An assembly machine closes a stack of hardened discs inside a pocket. This part carries the force from the press ram to the stack.

Heights are from the underside of the ram plate, upward positive.
- Ram plate: 25 mm thick, with a 20 H7 bore through it. The flat end of the ram covers the bore at +25.
- An M6 clamp screw reaches the bore from the front at +9.
- Pocket: 8.2 mm bore, in line with the ram. The stack's top lies 1.9 mm below the pocket's mouth.
- With the ram fully down, the mouth is at -12 and the stack's top at -13.9. The stack must be met before the stroke ends.
- With the ram up, 40 mm higher, leave at least 30 mm above the mouth.
- Force: 10 kN, about 16 times a minute.
- Five a year. It must come out without dismantling the ram.

The tool must enter an 8.2 mm pocket, yet hang in a 20 mm bore. It is therefore one turned piece of O1, hardened, with a ground shank.

The shank is 19.98 mm, which slides into the H7 bore. Its top is flush with the plate at +25, so the force goes straight into the ram and the clamp screw only holds the tool's weight.

The nose is 7.8 mm across, with 0.2 mm of room all round. It ends at -16 and so meets the stack 2.1 mm before the end of the stroke. With the ram up it clears the mouth by 36 mm.

The slender part is only 8 mm long; a cone then widens it to the shank. A 0.5 mm chamfer leaves a 6.8 mm face: 10,000 N / 36.3 mm² = 275 MPa, which calls for hardened steel.

CAD program (OpenSCAD, mm):

```openscad
// Press tool.

$fn = 96;

LEAD_IN = 0.5;
RAM_PLATE_Z = 1222;
RAM_PLATE_T = 25;
TOOL_BORE = 20;
TOOL_TIP_Z = 1206;

tip_r = 3.9;
tip_z = TOOL_TIP_Z - RAM_PLATE_Z;
shank_r = TOOL_BORE / 2 - 0.01;

// The half section, as [radius, z] anticlockwise, with its square outer corners chamfered.
rotate_extrude()
    polygon([
        [0, tip_z],
        [tip_r - LEAD_IN, tip_z],
        [tip_r, tip_z + LEAD_IN],
        [tip_r, -8],
        [shank_r, -2],
        [shank_r, RAM_PLATE_T - LEAD_IN],
        [shank_r - LEAD_IN, RAM_PLATE_T],
        [0, RAM_PLATE_T]
    ]);
```
